Two pickups hang under each guitar's front plate, and each is built up on a base. Datum: the base's centre; x along the pickup.
- On top sit a metal surround, 71 × 18.5 mm with 1.5 mm walls, soldered on, and a bar magnet, 58 × 12 × 6 mm, glued inside it. The magnet's field must go up to the strings.
- Two M2.5 screws from above, at x ±39.8, hold and lift the base against springs of 4.2 mm diameter, up to 11 N each.
- Two leads leave downward through a nylon bush, 4.4 mm across, inside the surround.
- The base is part of the earth connection.
- Room in the body: 92 × 26 mm.
- Quantity: 600 a year.

The base must not draw the magnet's field away from the strings, which rules out steel. It must also take solder and a thread. Brass C260 does all three, and it is laser-cut from 2.5 mm sheet.

That thickness gives the M2.5 screws one full diameter of thread, plenty for 11 N, so no nuts are needed where no tool could hold them.

The outline is a six-sided strip, 20.5 mm wide, which leaves a 1 mm ledge round the surround for the solder. Toward each end it narrows to a rounded ear. The ears keep over 3 mm of metal round the threads, and the whole base is about 89 mm long, inside the room given.

The 4.5 mm hole for the lead bush lies at x 31.5, midway between the magnet's end at 29 and the surround's inner wall at 34.

The part in CadQuery (millimetres):

```python
"""Pickup base."""

import cadquery as cq

PICKUP_L = 71
PICKUP_W = 18.5
EAR_X = 39.8
BASE_T = 2.5
LEAD_X = 31.5
BUSH_HOLE = 4.5

x = PICKUP_L / 2 + 1
y = PICKUP_W / 2 + 1

base = (
    cq.Workplane("XY")
    .polyline([(x, -y), (EAR_X + 6, 0), (x, y), (-x, y), (-EAR_X - 6, 0), (-x, -y)])
    .close()
    .extrude(-BASE_T)
    .edges("|Z").edges(">Y or <Y").fillet(3)
    .edges("|Z").edges(">X or <X").fillet(4)
)

base = (
    base.faces(">Z")
    .workplane(origin=(0, 0, 0))
    .pushPoints([(-EAR_X, 0), (EAR_X, 0)])
    .hole(2.5)
    .moveTo(LEAD_X, 0)
    .hole(BUSH_HOLE)
)

result = base
```
